The rubber gas hose of a tabletop stove pushes onto this fitting at the back. The datum is the inner face of a 0.8 mm steel tab at the stove's rear; outward is positive.

- The tab has a 12.5 mm hole. An M12 x 1 nut, 6 mm thick and 18 mm across flats, is used outside.
- The supply pipe inside is 11.5 mm outside and 9.5 mm inside. It ends at -25 mm and is to be joined gas tight.
- The hose has a 9 mm bore and is held by a hose clip.
- A push or pull of 100 N along the hose must go into the tab, not the pipe.
- It passes 46 cm³/s of LPG at 2.94 kPa.
- It should reach no further than 45 mm outward.
- Damp air; 100,000 a year.

All of it is round, so it is turned from mild steel, which brazes well to the pipe. Zinc plating follows the brazing.

Hose force decides the middle. A 16 mm flange, 3 mm thick, sits against the inside of the tab, and the nut clamps from outside. The flange has 78 mm² on the tab, so 100 N gives only 1.3 MPa. A 10.6 mm relief beside the flange lets the M12 x 1 thread run out, so the nut can close fully on the thin tab.

Inward, a 9.4 mm spigot enters the pipe by 6 mm, leaving a narrow gap for the braze, and a shoulder meets the pipe's end.

Outward are three barbs at 8 mm pitch, 10.5 mm across, which stretch the 9 mm hose by 1.5 mm. They end 34 mm from the datum. The 6 mm bore keeps the gas at 1.6 m/s.

CAD program (FreeCAD, mm):

```python
"""Hose nipple. For LPG hose of 9 mm bore; flange and M12 x 1 nut clamp it in the rear tab, which takes the push and pull of the hose.

z points outward from the flange's inward face; the datum, the tab's inner face, is at z = 3.
"""

import FreeCAD as App
import Part
from FreeCAD import Vector

PIPE_D = 11.5
PIPE_WALL = 1


def spin(profile):
    """Revolves (radius, height) points about the z axis."""
    points = [Vector(r, 0, z) for r, z in profile]
    face = Part.Face(Part.makePolygon(points + points[:1]))
    return face.revolve(Vector(0, 0, 0), Vector(0, 0, 1), 360)


NIPPLE_TAIL, NIPPLE_FLANGE, NIPPLE_THREAD, NIPPLE_RELIEF_D = 22, (16, 3), (12, 10), 10.6
NIPPLE_BORE, NIPPLE_SPIGOT, BARBS, BARB_PITCH, BARB_R, BARB_NECK = 6, 6, 3, 8, 5.25, (4.4, 2)
NIPPLE_SHANK, THREAD_FROM = NIPPLE_FLANGE[1] + NIPPLE_THREAD[1], NIPPLE_FLANGE[1] + BARB_NECK[1]
NIPPLE_STEPS = [(PIPE_D - 2 * PIPE_WALL - 0.1, -NIPPLE_TAIL - NIPPLE_SPIGOT, -NIPPLE_TAIL), (PIPE_D, -NIPPLE_TAIL, 0), (NIPPLE_FLANGE[0], 0, NIPPLE_FLANGE[1]),
                (NIPPLE_RELIEF_D, NIPPLE_FLANGE[1], THREAD_FROM), (NIPPLE_THREAD[0], THREAD_FROM, NIPPLE_SHANK - 0.7)]  # diameter, from, to
NIPPLE_PROFILE = [*[(d / 2, z) for d, *zs in NIPPLE_STEPS for z in zs], (BARB_R, NIPPLE_SHANK),
                  *[(r, NIPPLE_SHANK + i * BARB_PITCH + z) for i in range(BARBS) for r, z in ((BARB_NECK[0], 0), BARB_NECK, (BARB_R, BARB_NECK[1]), (BARB_R, BARB_NECK[1] + 1))], (4.2, NIPPLE_SHANK + BARBS * BARB_PITCH)]

nipple = spin([(NIPPLE_BORE / 2, NIPPLE_PROFILE[0][1]), *NIPPLE_PROFILE, (NIPPLE_BORE / 2, NIPPLE_PROFILE[-1][1])])

result = nipple
Part.show(result)
```
